Give a prosthetic spring foot the shape of a foot, so that an ordinary shoe fits and stays on. The shoe is 280 mm long and 95 mm wide inside.

Inside is a springy sole leaf. Take its heel end as x = 0, x forward. It is 252 mm long and 48 mm wide, with 23 mm corner radii, and 5 mm thick at both ends. From it a second leaf, up to 60 mm wide, climbs out at the ankle; 74 mm above the ground it lies between x 29 and x 57.

The wearer's weight, up to 4 kN in a landing, goes through the leaf to the shoe, so this part is pressed but carries no bending. It must follow the leaves as they flex, hold on without tools, and come off for cleaning. Sweat, sand and sea water are normal. 1,000 a year.

It has to stretch over the leaf, flex at every step and resist wear, so I choose TPU, injection-moulded round a last and stripped off it.

The outside is about 272 mm long and 87 mm wide at the ball, which leaves 8 mm in each direction inside the shoe. Walls and sole are 2 mm thick. That is thin enough to bend with the leaves, and the leaf's heel and toe lie flat on the sole, so weight passes straight through.

The top is open at 74 mm, where the rising leaf comes out with room to move.

For holding on I use the material's own stretch. At heel and toe the inside is filled up round the leaf's ends, with 0.1 mm of play. A lip 1.9 mm thick reaches 6 mm over each end. The toe goes in first and the heel is pulled over, as with a tight shoe; no screw or glue is needed.

The model, in build123d:

```python
"""Foot shell. x = 0 lies 72 ahead of the sole leaf's heel end, and z = 0 is the underside of the shell's sole."""

import math
from build123d import *

SOLE_END_T = 5
SOLE_W = 48
SOLE_TOE = 180
SOLE_HEEL = -72
SOLE_END_R, KEEPER_L, KEEPER_PLAY = 23, 6, 0.1
SHELL_WALL, SHELL_H = 2, 74
SHELL = [(0, -76, 184, 31, 38), (9, -81, 190, 35, 43), (20, -82, 183, 37, 43.5), (31, -82, 158, 37, 42), (42, -81, 121, 37, 39.5),
         (53, -80, 86, 36.5, 37), (64, -78, 59, 36, 35), (75, -76, 40, 35, 33), (86, -74, 30, 34, 32)]  # height, heel, toe, half widths


def oblong(w, h, r=0, at=(0, 0), angle=0):
    with BuildSketch() as sketch:
        with Locations(at):
            RectangleRounded(w, h, r, rotation=angle) if r else Rectangle(w, h, rotation=angle)
    return sketch.sketch


def sole_outline(play=0):
    return oblong(SOLE_TOE - SOLE_HEEL + 2 * play, SOLE_W + 2 * play, SOLE_END_R + play, ((SOLE_TOE + SOLE_HEEL) / 2, 0))


def shrunk(rows, wall):
    """Rows (z, rear, front, half widths ...) that lie one wall inside the given ones."""
    out = []
    for k, row in enumerate(rows):
        a, b = rows[max(k - 1, 0)], rows[min(k + 1, len(rows) - 1)]
        out.append((row[0], *(v + (1 if i == 1 else -1) * wall * math.hypot(1, (b[i] - a[i]) / (b[0] - a[0])) for i, v in enumerate(row) if i)))
    return out


def shell_form(wall=0):
    """The foot shell's outer body, or its room, from the sole up."""
    wires = []
    for z, heel, toe, a, b in shrunk(SHELL, wall):
        ankle, ball = heel + a, toe - 1.3 * b
        middle, rear, front = (ankle + ball) / 2, heel - a / 3, toe + (toe - ball) / 3
        p = [Vector(x, y, z) for x, y in ((ankle, a), (rear, a), (rear, -a), (ankle, -a), (middle, -a), (middle, -b),
                                          (ball, -b), (front, -b), (front, b), (ball, b), (middle, b), (middle, a), (ankle, a))]
        wires.append(Wire([Edge.make_bezier(*p[k:k + 4]) for k in range(0, 12, 3)]))
    with BuildPart() as form:
        add(Solid.make_loft(wires))
        split(bisect_by=Plane.XY.offset(SHELL_H + wall), keep=Keep.BOTTOM)
        if wall:
            split(bisect_by=Plane.XY.offset(wall))
    return form.part


def shell_room():
    """At heel and toe it leaves a keeper, which the shell's stretch hooks over the sole leaf."""
    with BuildPart() as keepers:
        extrude(oblong(400, 200), SHELL_WALL + SOLE_END_T + SHELL_WALL)
        extrude(oblong(SOLE_TOE - SOLE_HEEL - 2 * KEEPER_L, 200, 0, ((SOLE_TOE + SOLE_HEEL) / 2, 0)), 20, mode=Mode.SUBTRACT)
        extrude(sole_outline(KEEPER_PLAY), SHELL_WALL + SOLE_END_T + KEEPER_PLAY, mode=Mode.SUBTRACT)
    with BuildPart() as room:
        add(shell_form(SHELL_WALL))
        add(keepers.part, mode=Mode.SUBTRACT)
    return room.part


with BuildPart() as part:
    add(shell_form())
    add(shell_room(), mode=Mode.SUBTRACT)

result = part.part
```
